In the base of a welding robot, motor leads in a bundle 35 mm thick rise through the middle of a greased, hollow gear unit. A fixed tube must part the leads from the grease. Heights count from the underside of the base's deck, which is 20 mm thick round its 45 mm bore and is reached from below. A gear with a 49 mm bore spins round the tube above the deck. At 127.5 to 134.5 mm, a 45 mm lip seal in the turning housing runs on the tube, by up to 165 degrees each way at 175 degrees a second. Under the deck, a grease fitting comes within 36.5 mm of the axis. The leads twist and rub at both ends. 300 a year.

The tube has to be a seal track, a grease wall and a smooth cable way at once. I turn it from C45 hollow bar: the lip slides at only π × 45 × 175/360 = 69 mm/s, so plain steel will do without hardening. Turning leaves a fine spiral that would carry grease past the lip, so the track, from 126 to 136 mm, is then plunge-ground to Ra 0.2 to 0.8.

The outside is 44.96 mm, which locates in the deck and clears the spinning gear by 2 mm. A 38.1 mm bore leaves 3.4 mm of wall and room for the bundle. Both ends of the bore are broken by 1 mm, because the leads move there. The tube ends at 138 mm, 3.5 mm above the seal, and its last 2 mm taper so that the lip rides on without being cut.

A 70 mm flange, 5 mm thick, bears under the deck and stays 1.5 mm clear of the grease fitting. Three M4 screws hold it. An O-ring groove 8 mm above the flange closes the deck's bore, with 1.9 mm of wall left beneath it.

The part in FreeCAD (millimetres):

```python
"""J1 cable tube. Here z counts from the base's mounting face: the deck's underside lies at z = 102."""

import math
import FreeCAD as App
import Part
from FreeCAD import Vector

Z = Vector(0, 0, 1)
EASE = 1
FIT = 0.04
M4_CLEAR = 4.5
DECK_UNDER = 102
J1_TUBE, J1_TUBE_BORE, J1_TUBE_FLANGE, J1_TUBE_TOP = 45, 38.1, 70, 240


def ring(z, pitch, count, start=0):
    """Points on a pitch circle about z; angles count from x."""
    angles = [math.radians(start + 360 * k / count) for k in range(count)]
    return [Vector(pitch / 2 * math.cos(a), pitch / 2 * math.sin(a), z) for a in angles]


def oblong(u, v):
    return [(u[0], v[0]), (u[1], v[0]), (u[1], v[1]), (u[0], v[1])]


def turned(profile):
    """A profile of (radius, height) corners, revolved."""
    points = [Vector(r, 0, z) for r, z in profile]
    face = Part.Face(Part.makePolygon(points + points[:1]))
    return face.revolve(Vector(0, 0, 0), Z, 360)


def eased_bore(d, top, low, ease=EASE):
    """The corners of a bore that leads run through, with both its edges broken."""
    return [(d / 2 + ease, top), (d / 2, top - ease), (d / 2, low + ease), (d / 2 + ease, low)]


O_RING_GROOVE = (2.65, 1.55)
J1_TUBE_SCREWS = ring(DECK_UNDER - 5, 58, 3, 80)
J1_TUBE_PROFILE = [(J1_TUBE_FLANGE / 2, DECK_UNDER - 5), (J1_TUBE_FLANGE / 2, DECK_UNDER), (J1_TUBE / 2 - FIT / 2, DECK_UNDER), (J1_TUBE / 2 - FIT / 2, J1_TUBE_TOP - 2), (J1_TUBE / 2 - 1, J1_TUBE_TOP)]
J1_TUBE_GROOVE, J1_TUBE_ROOT = (DECK_UNDER + 8, DECK_UNDER + 8 + O_RING_GROOVE[0]), J1_TUBE - 2 * O_RING_GROOVE[1]

tube = turned([*J1_TUBE_PROFILE, *eased_bore(J1_TUBE_BORE, J1_TUBE_TOP, DECK_UNDER - 5)])
tube = tube.cut(turned(oblong((J1_TUBE_ROOT / 2, J1_TUBE), J1_TUBE_GROOVE)))
tube = tube.cut([Part.makeCylinder(M4_CLEAR / 2, 5, p, Z) for p in J1_TUBE_SCREWS])

result = tube
Part.show(result)
```
